A grinding machine stands on one rail and reaches the other with a removable outrigger. This post is the outrigger's root.

Heights are from the post's foot.
- In front, two bolting flanges, each 140 x 60 x 10 mm, are centred at 30 and 525 mm. Their rear faces lie in one vertical plane.
- Behind, a horizontal beam of 60 mm square tube is centred at 30 mm, and a brace of the same tube at 512 mm, falling 10° to the rear. Both can be cut to length to suit the post.

When the machine is lifted, the hanging outrigger pulls back at the brace with about 1.2 kN and pushes forward at the beam. A 300 N push along the rail at the far end puts 440 N m about the post's axis. Outdoor use. Five a year.

The beam sits exactly opposite the lower flange, and the brace only 13 mm below the upper flange's middle. The 1.2 kN pull therefore bends the post with just 16 N m. Twist matters more, which favours a closed tube.

I use 60 x 60 x 3 tube in S235, the same width as the beam and brace, so their side walls line up with the post's. Its corners are rounded to 6 mm, which leaves a flat only 48 mm wide. Every upright seam, at the flanges too, therefore runs in a rounded groove up to 6 mm deep, and needs a groove weld at least as thick as the 3 mm wall. If all 440 N m ran up the post, the shear stress would be 440,000 / (2 x 57² x 3) = 23 MPa.

It is sawn square at 552 mm. The upper flange ends at 555 mm, which leaves 3 mm for a welded cap to finish flush. The foot is level with the lower flange's edge. The post has no holes, since its flanges do the bolting.

CAD program (CadQuery, mm):

```python
"""Arm post, drawn lying down: x is the height from its foot."""

import cadquery as cq

TUBE = 60
TUBE_WALL = 3
TUBE_R = 6
ARM_POST_H = 552

outer = cq.Workplane("YZ").rect(TUBE, TUBE).extrude(ARM_POST_H).edges("|X").fillet(TUBE_R)
inner = (
    cq.Workplane("YZ")
    .rect(TUBE - 2 * TUBE_WALL, TUBE - 2 * TUBE_WALL)
    .extrude(ARM_POST_H)
    .edges("|X")
    .fillet(TUBE_R - TUBE_WALL)
)

result = outer.cut(inner)
```
